A router's spindle is bolted to the front of a 6 mm steel slide, 395 mm long, which bends when the cutter is pushed with 300 N, 129 mm below the slide's lower edge; a stiffener is wanted at each side of the spindle, 80 a year. Heights from that lower edge: the lower guide blocks hold the slide at 205 mm, the upper ones at 350 mm, and the spindle's screws are at 35 and 145 mm. Sideways there is room between the spindle's flank, 41 mm from the middle, and screw washers that begin at 57 mm; the right stiffener also holds a cable clip by an M5 screw, 34 mm in front of the slide and 380 mm up.

Bending peaks at the lower blocks: 300 x 0.334 = 100 N m. A rib on edge is the stiffest shape for a slot only 16 mm wide. Two ribs, 6 mm thick and 60 mm deep, would carry all of it at 100,000 / (2 x 6 x 60² / 6) = 14 MPa, even without the slide's help.

The full 60 mm runs from the slide's top down to 135 mm, just past the spindle's upper screws. Below them the spindle's own body shares the bending, so the rib tapers to 25 mm and ends 59 mm above the slide's edge.

It is laser cut from S235, the slide's own steel, for stitch welding. Both ribs have the 6 mm clip hole, so one piece fits either side.

CAD program (FreeCAD, mm):

```python
"""Slide rib. Its edge y = 0 is stitch welded to the slide's front; the right one carries the spindle cable's clip.

z = 0 lies 245 above the slide's lower edge, and -y points forward.
"""

import FreeCAD as App
import Part
from FreeCAD import Vector

RIGHT = Vector(1, 0, 0)
CLIP_HOLE = 12.5
SHROUD_BOTTOM = -186
SLIDE_Z = (-245, 150)
SLIDE_T = 6
SLIDE_HOLE = 6
RIB_D = 60
RIB_FULL = -110
RIB_TOE, RIB_CLIP_Z = (25, SHROUD_BOTTOM), 135
SPINDLE_BODY = (82, 93, 200)


def drill(part, diameter, depth, way, points):
    """Round holes from the given points along one direction, in the part that is being built."""
    return part.cut([Part.makeCylinder(diameter / 2, depth, p, way) for p in points])


RIB_CLIP_Y = -SPINDLE_BODY[1] / 2

(toe, low), top = RIB_TOE, SLIDE_Z[1]
outline = [(0, low), (0, top), (-RIB_D, top), (-RIB_D, RIB_FULL), (-toe, low)]
points = [Vector(-SLIDE_T / 2, y, z) for y, z in outline]
rib = Part.Face(Part.makePolygon(points + points[:1])).extrude(RIGHT * SLIDE_T)
corners = [e for e in rib.Edges if e.BoundBox.XLength > SLIDE_T / 2 and e.CenterOfMass.y < -1]
rib = rib.makeFillet(5, corners)
rib = drill(rib, SLIDE_HOLE, SLIDE_T, RIGHT, [Vector(-SLIDE_T / 2, RIB_CLIP_Y + CLIP_HOLE, RIB_CLIP_Z)])

result = rib
Part.show(result)
```
